In a glass stopcock, a rubber ring pulls the tapered plug into its seat by pushing against the end of the glass barrel. This part sits between ring and glass. It must turn with the plug, so that turning the plug doesn't twist the ring and the nut behind it.

- Glass face: flat, from 9.5 to 14.5 mm in diameter about the plug's axis. The part slides on it dry.
- Plug tail through the middle: 8 mm in diameter, with one flat 3.1 mm from the axis. Its M8 thread starts 1.5 mm from the glass face.
- Ring: 3 mm cord, about 11 mm mean diameter on the tail, pressing with 40 N.
- About 110 N mm reaches it from the ring as the nut is set, and up to 300 N mm in a hard turn.
- Along the tail there is 3.3 mm of room.
- It must slide on and off by hand and bear solvent washing and 121 °C steam.
- The maker has no stamping press. 2,000 a year.

Sliding dry on glass under 40 N calls for PTFE, which also bears the solvents and steam. With no press available, it is laser cut from 3 mm sheet, the hole first and then the rim. PTFE gives off poisonous fumes under the laser, hydrogen fluoride among them, so it is cut only in an enclosed machine whose fumes are extracted and scrubbed. That thickness fits the 3.3 mm of room.

The hole is a D, 8.2 mm round with its flat 3.2 mm from the axis. This leaves about 0.07 mm at the corners and 0.1 mm elsewhere round the tail, enough to slide on by hand while the flat still drives. At 110 N mm the flat's edge carries about 44 N, half of the thickness bearing on plain tail and half on thread crests. A hard turn brings about 120 N, which may bruise the D; to be tested. The D's corners are rounded to 0.5 mm and still clear the edges of the tail.

The 15 mm rim covers the whole glass face, so the contact is about 94 mm² at 0.4 MPa. The ring presses directly over the glass, so the washer is squeezed and hardly bent.

The part in CadQuery (millimetres):

```python
"""Washer."""

import math

import cadquery as cq

TAIL_D = 8
TAIL_FLAT = 3.1  # from the axis; it drives the washer
WASHER_D, WASHER_T, KEY_PLAY, KEY_CORNER = 15, 3, 0.1, 0.5
KEY_R, KEY_FLAT = TAIL_D / 2 + KEY_PLAY, TAIL_FLAT + KEY_PLAY

half_flat = math.sqrt(KEY_R**2 - KEY_FLAT**2)

hole = (  # D-shaped, keyed to the tail
    cq.Workplane("XY")
    .moveTo(KEY_FLAT, -half_flat)
    .lineTo(KEY_FLAT, half_flat)
    .threePointArc((-KEY_R, 0), (KEY_FLAT, -half_flat))
    .close()
    .extrude(WASHER_T)
    .edges("|Z")
    .fillet(KEY_CORNER)
)

washer = cq.Workplane("XY").circle(WASHER_D / 2).extrude(WASHER_T).cut(hole)

result = washer
```
